Toggle clamps hold tubes on a welding fixture. Most of them need the same block underneath to bring their pads to the right height.

- The clamp's seat lies 40 mm above the fixture plate.
- Clamp base and plate share one pattern for M5 screws, 26 × 24 mm, with the 26 along the clamp.
- The pad presses with 900 N, 58 mm in front of the pattern's centre.
- A rest for the tube begins 23 mm in front of that centre.
- Hot spatter falls on everything.
- 420 a year.

A cube of 40 mm does this job. Its section must hold the screw pattern and stay behind the rest: 40 mm leaves 4.25 mm of steel outside the 5.5 mm holes and a gap of 3 mm to the rest. A 30 mm bar would cut into the holes.

The pad's reaction tips the block about its rear edge with 900 × 0.078 = 70 N m. Shared by distance over the four screws, that puts about 1 kN on each front one, which is light for an M5.

Bright C45 square bar already has its four sides to size. So the block is only sawn to length and drilled in a jig, then blackened. The holes run right through, and one long screw at each corner holds clamp and riser together to the plate.

The part in build123d (millimetres):

```python
"""Clamp riser."""

from build123d import *

CLAMP_HOLES = (26, 24)
RISER = 40
RISERS = {"Clamp riser": 40, "Tall clamp riser": 65}
CLEAR = {3: 3.4, 4: 4.5, 5: 5.5, 6: 6.6, 8: 9, 10: 11, 12: 13.5, 16: 18}
X = Vector(1, 0, 0)
Z = Vector(0, 0, 1)
UP, DOWN = (Align.CENTER, Align.CENTER, Align.MIN), (Align.CENTER, Align.CENTER, Align.MAX)
CUT = Mode.SUBTRACT


def top(z, x=0, y=0):
    return Plane((x, y, z), X, Z)


def grid(a, b, x=0, y=0):
    return [(x + i * a / 2, y + j * b / 2) for i in (-1, 1) for j in (-1, 1)]


def holes(plane, points, d, depth, lead=0):
    """Holes into a face; lead starts them so far outside it."""
    with Locations(*[plane.location * Pos(x, y, lead) for x, y in points]):
        Cylinder(d / 2, depth + lead, align=DOWN, mode=CUT)


name = "Clamp riser"

with BuildPart() as riser:
    Box(RISER, RISER, RISERS[name], align=UP)
    holes(top(RISERS[name]), grid(*CLAMP_HOLES), CLEAR[5], RISERS[name])

result = riser.part
```
